Please design the left rear wall of a round floor robot, 3,000 a year. It closes the side between a base and a frame that is lowered onto it from above.

Datum: the drum's axis at floor level, x to the left, y to the rear, z up. The outside radius is 183 mm. The base ends at z = 35 with a groove 3 mm deep, and the frame starts at z = 139.5 with a groove 3 mm deep; both grooves span radius 179.3 to 181.6. They run from y = 9.5 back to a bin bay at x = 135.2. At each edge, ribs 5 mm high at 105° and 128° from the front reach out to radius 179.3.

In front, base and frame end at y = 6, from x = 170 outward. A moving bumper ends at y = -1.5 and can come 5 mm back; its inner face stays outside x = 176. No gap may show behind it. A wheel hood fills the space up to x = 166.

The wall takes a 55 N push, and a card pocket of 61 x 94 mm is attached outside. It should need no screws.

Base and frame already hold this wall from below and above, so it carries a tongue on each edge and no fastenings. It stands in the lower groove, and the frame then comes down over the upper tongue, whose outer corner is bevelled to find its way in.

It is moulded in PC-ABS, a tough material for a wall that gets knocked. The wall is 3.5 mm thick, from radius 179.5 to 183, so its inside comes within 0.2 mm of the ribs, which back its edges against the 55 N. The visible height is 104.1 mm in a 104.5 mm opening. The tongues are 2.9 mm long in 3 mm grooves.

At the front the wall turns inward as a 2.5 mm return at y = 5.85. That leaves over 2 mm when the bumper is fully back. From the return's inner edge a 2.5 mm screen runs forward to y = -8, behind the bumper's end, and closes the gap. It lies between x = 170 and 172.5, clear of both hood and bumper.

The part in build123d (millimetres):

```python
"""Side panel."""

from build123d import *

FAR = 220  # beyond the drum
DRAFT = 0.6
WALL = 3.5
SKIN = 2.5
R_REAR = 183
Z_SKIRT = 35
Z_BAND = 139.5
Y_REAR = 6
R_TONGUE, X_RETURN, TONGUE = 181.4, 170, 3  # edges of the side panels
VENTS, VENT_PITCH, VENT_H, Z_VENT = 5, 5.2, 2.9, 114.5
VENT_SPANS = ((19, 71), (74, 102))
Y_SCREEN = -8
X_BAY = 135.2


def rect(x0, x1, y0, y1, r=0):
    with BuildSketch() as s:
        with Locations(((x0 + x1) / 2, (y0 + y1) / 2)):
            RectangleRounded(abs(x1 - x0), abs(y1 - y0), r) if r else Rectangle(abs(x1 - x0), abs(y1 - y0))
    return s.sketch


def discs(d, points=((0, 0),), bore=0):
    with BuildSketch() as s:
        with Locations(*points):
            Circle(d / 2)
            if bore:
                Circle(bore / 2, mode=Mode.SUBTRACT)
    return s.sketch


def slot(length, width, at=(0, 0), angle=0):
    with BuildSketch() as s:
        with Locations(at):
            SlotOverall(length, width, rotation=angle)
    return s.sketch


def poly(points):
    """A polygon; a third number rounds its corner."""
    corners = [p[:2] for p in points]
    area = sum(a[0] * b[1] - a[1] * b[0] for a, b in zip(corners, corners[1:] + corners[:1]))
    with BuildSketch() as s:
        Polygon(*(corners if area > 0 else corners[::-1]), align=None)
        for x, y, r in (p for p in points if len(p) > 2):
            fillet(s.vertices().sort_by_distance((x, y, 0))[0], r)
    return s.sketch


def prism(sketch, z0, z1, lean=DRAFT, on=Plane.XY):
    """A sketch drawn at z0 and extruded to z1; its sides lean in toward z1."""
    plane, solids = on.offset(z0), []
    way = plane.z_dir * (1 if z1 > z0 else -1)
    for face in sketch.faces():
        solid = Solid.extrude(plane * face, way * abs(z1 - z0))
        sides = [f for f in solid.faces() if abs(f.normal_at().dot(way)) < 0.5]
        solids.append(solid.draft(sides, Plane(plane.origin, z_dir=way), lean) if lean else solid)
    return Part(solids)


def pad(sketch, z0, z1, lean=DRAFT, on=Plane.XY):
    add(prism(sketch, z0, z1, lean, on))


def pocket(sketch, z0, z1, lean=DRAFT, on=Plane.XY):
    add(prism(sketch, z0, z1, lean, on), mode=Mode.SUBTRACT)


def turned(profile):
    """A profile of (radius, z), revolved about z."""
    with BuildPart() as p:
        revolve(Plane.XZ * (poly(profile) if isinstance(profile, list) else profile), Axis.Z)
    return p.part


ALONG_X = Plane.YZ
side = 1

with BuildPart() as p:
    z0, z1, inner = Z_SKIRT + 0.2, Z_BAND - 0.2, R_REAR - WALL
    add(Rot(0, 0, -90) * turned([(inner, z0 - TONGUE + 0.1), (R_TONGUE, z0 - TONGUE + 0.13), (R_TONGUE, z0), (R_REAR, z0 + 0.04), (R_REAR, z1 - 0.04), (R_TONGUE, z1), (R_TONGUE, z1 + TONGUE - 1.3), (R_TONGUE - 0.8, z1 + TONGUE - 0.12), (inner, z1 + TONGUE - 0.1)]))
    keep = prism(rect(Y_REAR + WALL + 0.3, FAR, 0, FAR), side * (X_BAY + 0.2), side * FAR, 0, ALONG_X)
    add(keep, mode=Mode.INTERSECT)
    flange = prism(rect(Y_REAR - 0.15, Y_REAR + 6, z0 - 0.1, z1 + 0.1), side * X_RETURN, side * R_REAR, DRAFT, ALONG_X) & prism(discs(2 * R_REAR), z0 - 1, z1 + 1, 0)
    hollow = prism(rect(Y_REAR + SKIN - 0.15, FAR, 0, FAR), side * (X_RETURN - 1), side * R_REAR, DRAFT, ALONG_X) & prism(discs(2 * inner), 0, FAR, 0)
    add(flange - hollow)
    pad(rect(Y_SCREEN, Y_REAR + 1, z0 + 0.2, z1 - 0.2), side * X_RETURN, side * (X_RETURN + SKIN), on=ALONG_X)
    if side < 0:  # exhaust
        pocket(Sketch([slot(y1 - y0, VENT_H, ((y0 + y1) / 2, Z_VENT + k * VENT_PITCH)).face() for y0, y1 in VENT_SPANS for k in range(VENTS)]), -R_REAR - 1, -140, on=ALONG_X)

result = p.part
```
